- A portable drive unit hangs from a flat rail. This part joins the rail to the drive's chassis through the plastic cover.
- Datum: the output axis; x forward, y up, z sideways from the rail's middle plane.
- Rail: underside at y = 38.5, 42 mm wide. An M6 stud at x = -160 and an M8 lock lever at x = -51 reach 11 and 12.5 mm below it. Only the lever clamps, and it is undone whenever the drive is carried.
- Chassis: a 12 mm plate with its face at z = -10.5 and its top edge at y = 34.6. It can be drilled along y = 27.3.
- Cover: inner skin at y = 35.8, with openings of 23 × 31 mm round stud and lever.
- Room: y above 18, x from -185; a motor housing of 44 mm radius stands on the axis.
- Loads: 68 Nm about z, and 20 Nm about x, both reversing.
- 200 a year.

The rail is held at two points, 109 mm apart, so 68 Nm becomes 0.6 kN at each. The 20 Nm about x tries to rock the drive sideways, so each point gets a pad 30 mm wide: with 15 mm to its edge, the lever must clamp with 1.3 kN on top of the 0.6 kN to keep the drive seated. The pads are 22 mm long, pass through the cover's openings and end at y = 38.5. The rail therefore bears on metal, never on plastic.

Under the pads the beam is 134 mm long, 14.8 mm high and 21 mm deep, and stays 1 mm under the cover's skin. Four M5 screws in counterbores pull it onto the chassis, and two 4 mm dowels take the shear and fix its place.

The M8 thread is used every time the drive is carried, so I choose 7075 for harder threads. It is milled from below for the outline, from above for pads and threads, then drilled from the side and anodised.

CAD program (CadQuery, mm):

```python
"""Mount beam."""

import cadquery as cq

CLEAR = {2: 2.4, 3: 3.4, 4: 4.5, 5: 5.5, 6: 6.6, 8: 8.5}
COUNTERBORE = {3: 6.0, 5: 9.0, 6: 11.0}
tight = 0.02  # the reamer is so much under size for a pressed pin, and over for its mate
rail_bottom = 38.5
lock_x = -51
stud_x = -160
chassis_near = -10.5
beam_back, beam_front, beam_bottom, beam_top, beam_pad, beam_sink = -174, -40, 20, 34.8, (22, 30, 5), 5.5
beam_screws, beam_dowels, beam_y = (-146, -120, -92, -66), (-133, -79), 27.3

pad_length, pad_width, pad_radius = beam_pad
pads = (
    cq.Workplane("XZ", origin=(0, rail_bottom, 0))
    .pushPoints([(stud_x, 0), (lock_x, 0)])
    .rect(pad_length, pad_width)
    .extrude(rail_bottom - beam_top)
    .edges("|Y")
    .fillet(pad_radius)
)

beam = (
    cq.Workplane("XY", origin=(beam_back, beam_bottom, chassis_near))
    .box(beam_front - beam_back, beam_top - beam_bottom, -2 * chassis_near, centered=False)
    .union(pads)
    .copyWorkplane(cq.Workplane("ZX", origin=(0, rail_bottom, 0)))
    .pushPoints([(0, stud_x)])
    .hole(6, rail_bottom - beam_bottom)
    .copyWorkplane(cq.Workplane("ZX", origin=(0, rail_bottom, 0)))
    .pushPoints([(0, lock_x)])
    .hole(8, rail_bottom - beam_bottom)
    .copyWorkplane(cq.Workplane("XY", origin=(0, 0, -chassis_near)))
    .pushPoints([(x, beam_y) for x in beam_screws])
    .cboreHole(CLEAR[5], COUNTERBORE[5], beam_sink, -2 * chassis_near)
    .copyWorkplane(cq.Workplane("XY", origin=(0, 0, -chassis_near)))
    .pushPoints([(x, beam_y) for x in beam_dowels])
    .hole(4 + tight, -2 * chassis_near)
)

result = beam
```
